- Job: holds the rear of a spin dryer's bowl to its cradle, and carries the drain box behind it.
- Datum: the bowl's axis, and the rear face of its back plate.
- Back plate: four M6 threads at 160 mm radius, 15 and 40 degrees below horizontal on each side; screws come from behind.
- Drain stub: 40 mm outside, 162 mm below the axis, passing rearward.
- Drain box: seats 8 mm behind the datum face. Two M6 screws, 35 mm either side and 133 mm below the axis, reach 7 mm past its seat. Its O-ring lies in an open recess of 44.8 mm round the stub.
- Shaft seal: 96 mm diameter, on the axis.
- Cradle sides: 304 plates, 6 mm thick, 200 mm apart inside. Their tops lie 125 mm below the axis. Each has a slot 30.2 x 8.2 mm, centred 170 mm below the axis.
- Load: 200 N of weight; 100 N on the open door's handle adds 100 x 331 / 245 = 135 N of lift and 28 N m of twist.
- Yearly need: 80.

Bowl, drain box and cradle all meet in one plane, so one flat plate can locate all three. It is 8 mm 304, laser-cut and welded to the cradle sides. The 8 mm fills the space between back plate and drain box, and takes the 7 mm of M6 thread that the box's screws reach.

Tabs 5 mm long enter the slots in the sides and set the height for welding. Above them the plate widens to 330 mm. These wings sit on the sides' top edges and reach the four bowl screws in 6.6 mm holes. The screws' common centre lies 72 mm below the axis, 158 mm from the upper two and 126 mm from the lower two. The door's twist therefore puts only 28 x 0.158 / (2 x (0.158² + 0.126²)) = 54 N on each upper screw, and less on the lower ones.

The stub passes through a 41 mm hole. It clears the stub by 0.5 mm, yet leaves a ledge of 1.9 mm that keeps the O-ring in its recess.

A cut-out of 70 mm radius, open at the top, clears the shaft seal by 22 mm.

The model, in CadQuery:

```python
"""Bulkhead."""

import math
import cadquery as cq


def sin(angle):
    return math.sin(math.radians(angle))


def cos(angle):
    return math.cos(math.radians(angle))


def polar(radius, *angles):
    return [(radius * cos(a), radius * sin(a)) for a in angles]


def paired(*points):
    """Each point on the left and on the right."""
    return [(side * x, y) for x, y in points for side in SIDES]


def whole(half):
    """A symmetric outline from its right half, given from the bottom up."""
    return [*half, *[(-x, y) for x, y in reversed(half)]]


SIDES = (-1, 1)
CLEAR = {3: 3.4, 4: 4.5, 5: 5.5, 6: 6.6, 8: 9, 10: 10.5}
STUB_D = 40
STUB_Z = -162
LUG_R, LUG_ANGLES = 160, (-15, -40, -140, -165)
CRADLE_X = 100
YOKE_T = 8
CRADLE_SILL = -125
TAB = 30
TAB_L = 5
BULKHEAD_TAB_Z = -170
BOX_SCREWS = paired((35, -133))


bulkhead = (
    cq.Workplane("XY")
    .polyline(whole([(CRADLE_X, -220), (CRADLE_X, CRADLE_SILL), (130, CRADLE_SILL), (165, -60), (165, -28)]))
    .close()
    .extrude(YOKE_T)
    .cut(cq.Workplane("XY").circle(70).extrude(YOKE_T))
    .union(
        cq.Workplane("XY")
        .center(0, BULKHEAD_TAB_Z)
        .rect(2 * (CRADLE_X + TAB_L), TAB)
        .extrude(YOKE_T)
    )
    .faces(">Z")
    .workplane(origin=(0, 0, YOKE_T))
    .pushPoints([(0, STUB_Z)])
    .hole(STUB_D + 1)
    .pushPoints(polar(LUG_R, *LUG_ANGLES))
    .hole(CLEAR[6])
    .pushPoints(BOX_SCREWS)
    .hole(6)
)

result = bulkhead
```
